A slurry pump opens at its suction side so that a mechanic can reach the impeller. This part holds the round suction cover in the casing and passes on the digging head's loads.

- The cover is a disc, 320 mm across and 12 mm thick. It lies in a 321 mm opening in the casing, and this part sits on its outer face.
- A 140 mm suction pipe rises from the middle of the cover.
- The casing's face round the opening reaches at least 218 mm from the centre, and can be threaded to suit this part.
- A 2 mm rubber gasket seals this part against that face. Its bore is 321 mm; its outside diameter and holes follow this part.
- Pressure inside: 3.6 bar.
- The head can twist the joint with 3.5 kN m when it rests on one wheel.
- The cover must go back in one position only.
- Wet and gritty outside; opened several times a season.
- Yearly need: 12.

The cover needs a rim that is wider than its opening. A separate ring gives it one, and keeps costly wear plate out of a place where no slurry flows. It is laser-cut from 12 mm S355 and welded to the cover.

The 270 mm bore laps the cover by 25 mm all round and leaves the suction pipe's weld open. The 400 mm outside diameter stays within the casing's face. Twelve 11 mm holes for M10 lie on a 364 mm circle, 18 mm from the rim.

Pressure on the 320 mm disc pushes with 29 kN, or 2.4 kN per screw. The twist gives 3.5 / (0.182 × 12) = 1.6 kN per screw across the joint.

Eleven holes lie on a 30° pitch. The twelfth sits at 5° instead of 0°, so the cover fits in one position only. Paint finishes it.

The model, in build123d:

```python
"""Cover flange."""

import math
from build123d import *

M10_HOLE = 11
FLANGE_T = 12
COVER_D, COVER_FLANGE_D, COVER_LAP, COVER_PCD = 320, 400, 25, 364
COVER_ANGLES = [5, *range(30, 360, 30)]  # one screw stands out of step, so that the cover goes on one way only


def polar(radius, angle):
    return radius * math.cos(math.radians(angle)), radius * math.sin(math.radians(angle))


COVER_HOLES = [polar(COVER_PCD / 2, angle) for angle in COVER_ANGLES]
bore = COVER_D - 2 * COVER_LAP
d = COVER_FLANGE_D
thickness = FLANGE_T
holes = COVER_HOLES
hole = M10_HOLE

with BuildPart() as flange:
    with BuildSketch():
        Circle(d / 2)
        if bore:
            Circle(bore / 2, mode=Mode.SUBTRACT)
        with Locations(*holes):
            Circle(hole / 2, mode=Mode.SUBTRACT)
    extrude(amount=thickness)

result = flange.part
```
